This part carries the steering stem of a mobility scooter on its front axle beam. Heights are from the beam's centre, on the steering axis.

- Beam: 6061-T6 box, 50 mm fore and aft and 30 mm high, with a vertical 40.2 mm hole.
- Two 6804 bearings (20 × 32 × 7 mm), centred at -13.5 and +119.5 mm. The 20 mm stem runs through them.
- A steering-lock boss of 20 mm diameter comes in from the front at +103 mm. Its inner end stops 14.5 mm from the axis, and its pin must reach the stem.

The rider can push or pull the handles with 300 N, 777 mm above the beam's centre. The scooter is used in rain. We need 12,000 a year.

The bearings are 133 mm apart, so 300 N at the handles puts about 1.8 kN on the upper one. At the beam's top face that bends the tube by 186 Nm.

I use 6061-T6, which welds to the beam. The outside is 40 mm, to fit the beam's hole, and the bore 28 mm. That gives 186,000 / 4,775 mm³ = 39 MPa, against about 115 MPa beside the weld.

The 28 mm bore also leaves a 2 mm shoulder behind each bearing's outer ring and stays clear of the inner ring. The seats are 31.98 mm in diameter and 7 mm deep, with 0.5 mm lead-ins. The tube is turned and rough-bored first; the seats are finished after welding, because the heat would pull them out of line.

A 20.2 mm hole in the front wall takes the lock boss. It ends 2.9 mm below the upper bearing seat.

CAD program (CadQuery, mm):

```python
"""Head tube. z = 0 is the ground, 89 mm below the beam's centre; the steering axis is z, and the front is toward -y."""

import cadquery as cq

HEAD_D = 40
HEAD_LOW = 72
HEAD_TOP = 212
LOCK_Z = 192

BEARING_SEAT = 31.98
BEARING_W = 7
SEAT_LEAD = 0.5

head = (
    cq.Workplane("XY", origin=(0, 0, HEAD_LOW))
    .circle(HEAD_D / 2)
    .circle(28 / 2)
    .extrude(HEAD_TOP - HEAD_LOW)
)

# Bearing seats, each with a lead-in
for end in ("<Z", ">Z"):
    head = head.faces(end).workplane().circle(BEARING_SEAT / 2).cutBlind(-BEARING_W)
head = head.faces("<Z or >Z").edges(cq.selectors.RadiusNthSelector(0)).chamfer(SEAT_LEAD)

# Lock hole, through the front wall only
lock_hole = cq.Workplane("XZ", origin=(0, 0, LOCK_Z)).circle(20.2 / 2).extrude(HEAD_D)
head = head.cut(lock_hole)

result = head
```
